Four spring contacts in a round socket must be joined electrically, because current enters on two and leaves on another. It is 2.2 A rms.

Datum: the socket's axis and the underside of the contacts' solder tails. The four tails are 90° apart. Each is 4 mm wide, its centre line 6.5 mm aside from a radius, and reaches 45.5 mm out. Below them the ceramic body has a radius of 42 mm.

Similar sockets stand 102 mm away on both sides, at up to 5 kV, so the spans between tails get silicone sleeving, 1.7 mm bore and 3.6 mm outside. One side should stay free of wire, towards a neighbour. We solder 1,800 of these a year.

Three spans are enough to join four tails, so the part is three quarters of a ring. The open quarter can face the neighbour.

The ring's radius has little freedom. The sleeving needs 42 + 1.8 = 43.8 mm to clear the body, and the copper must stay under tails that end at 45.5 mm. I take 44 mm, which puts the wire's outer edge at 44.8 mm.

Tinned copper wire of 1.6 mm slides into the 1.7 mm sleeving and solders readily. Its section is 2.0 mm², so 2.2 A gives 1.1 A/mm². A straight 2 mm at each end carries the wire across the outer half of the last tail. The wire is simply rolled to shape, in one plane.

The part in build123d (millimetres):

```python
"""Jumper. The origin is on the socket's axis, level with the wire's middle: 0.8 below the underside of the tails."""

from build123d import *

TAIL_W = 4
JUMPER_D, JUMPER_R, JUMPER_ARC = 1.6, 44, 270
JUMPER_PATH = [TAIL_W / 2, (JUMPER_ARC, JUMPER_R), TAIL_W / 2]


def bent(steps, plane):
    """Middle line of a bent strip or wire, from the plane's origin along its x."""
    with BuildLine() as line:
        at, way = Vector(), Vector(1, 0)
        for step in steps:
            edge = JernArc(at, way, step[1], step[0]) if isinstance(step, tuple) else Line(at, at + way * step)
            at, way = edge @ 1, edge % 1
    return plane * line.wire()


JUMPER_PLANE = Plane((-JUMPER_PATH[0], -JUMPER_R, 0), (1, 0, 0))
d = JUMPER_D
steps = JUMPER_PATH
plane = JUMPER_PLANE

path = bent(steps, plane)
with BuildPart() as wire:
    with BuildSketch(Plane(plane.origin, z_dir=plane.x_dir)):
        Circle(d / 2)
    sweep(path=path)

result = wire.part
```
